Two AAA cells lie side by side in a toy controller's bay, and at one end each needs its own terminal.

- Datum: the bay's roof, at the end wall; depth counts from there toward the door.
- Cell axes are 5.5 mm deep and 11 mm apart; the two terminals must not touch. The door's inner face is 11.3 mm deep.
- Small lugs on the roof leave a 0.4 mm gap against the end wall.
- Beside the wall a slot, 3.6 x 1 mm, passes through the 1.5 mm roof.
- A lead with 1 mm insulation is soldered on outside the bay.
- One of the two also gets a 4 mm coil spring soldered to its face.
- It must stay in when the cells are changed, without a screw.
- Current 60 mA; 400,000 a year.

The part is a flat plate with one tag, so at 400,000 a year it is stamped from strip. DC01 steel bends without cracking and solders well once nickel plated. At 60 mA its resistance does not matter.

It is 0.3 mm thick and slides into the 0.4 mm gap behind the lugs. The width of 9.6 mm leaves 1.4 mm between the two terminals. The height of 10.8 mm stops 0.36 mm short of the door, with the plate pushed fully in, and gives the spring a full seat round the cell's axis.

The tag is 3.4 mm wide and passes the slot in the roof. Outside it is bent over at a right angle with a 0.3 mm inner radius, so the plate cannot drop out. The rounded inner corners at the tag's root stop it the other way: they are 4.2 mm across and meet the edges of the 3.6 mm slot from inside, with the shoulders 0.14 mm below the roof. The bent tag is drawn 0.25 mm clear of the roof, so about 0.1 mm of play remains. A 1.2 mm hole in the bent part takes the lead. All corners are rounded to 0.4 mm.

The model, in build123d:

```python
"""Cell contact. The bay's roof is y = 0 and depth runs to -y; the back lies on the end wall at z = CONTACT_T, and z = 0 faces the cell."""

import math
from build123d import *

WELL_WALL = 1.5
CONTACT_T, CONTACT_W, CONTACT_H, CONTACT_CORNER = 0.3, 9.6, 10.8, 0.4
TAG_W = 3.4
TAG_L = 5.8
TAG_HOLE_D = 1.2
TAG_HOLE_Y = 4.1
TAG_BEND_R = 0.3
TAG_LIFT = 0.25
TAG_RISE = WELL_WALL + TAG_LIFT - TAG_BEND_R  # a tag passes the bay's roof and is bent over outward
TAG_BENT = TAG_RISE + (TAG_BEND_R + CONTACT_T / 2) * math.pi / 2  # where its bend ends, in the flat


def contact_blank(width, hole):
    # As stamped: flat, with its shoulders on y = 0
    with BuildPart() as blank:
        with BuildSketch() as plan:
            Rectangle(width, CONTACT_H, align=(Align.CENTER, Align.MAX))
            Rectangle(TAG_W, TAG_L, align=(Align.CENTER, Align.MIN))
            fillet(plan.vertices(), CONTACT_CORNER)
            if hole:
                with Locations((0, TAG_HOLE_Y)):
                    Circle(TAG_HOLE_D / 2, mode=Mode.SUBTRACT)
        extrude(amount=CONTACT_T)
    return blank.part


width = CONTACT_W
hole = True

# As fitted: its tag is bent over the bay's roof and keeps it in
blank, bend = contact_blank(width, hole), Axis((0, TAG_RISE, CONTACT_T + TAG_BEND_R), (1, 0, 0))
end = blank.split(Plane.XZ.offset(-TAG_BENT), Keep.BOTTOM).moved(Pos(0, TAG_RISE - TAG_BENT)).rotate(bend, 90)
with BuildPart() as plate:
    add(blank)
    split(bisect_by=Plane.XZ.offset(-TAG_RISE))
    revolve(plate.faces().sort_by(Axis.Y)[-1], bend, 90)
    add(end)

result = plate.part
```
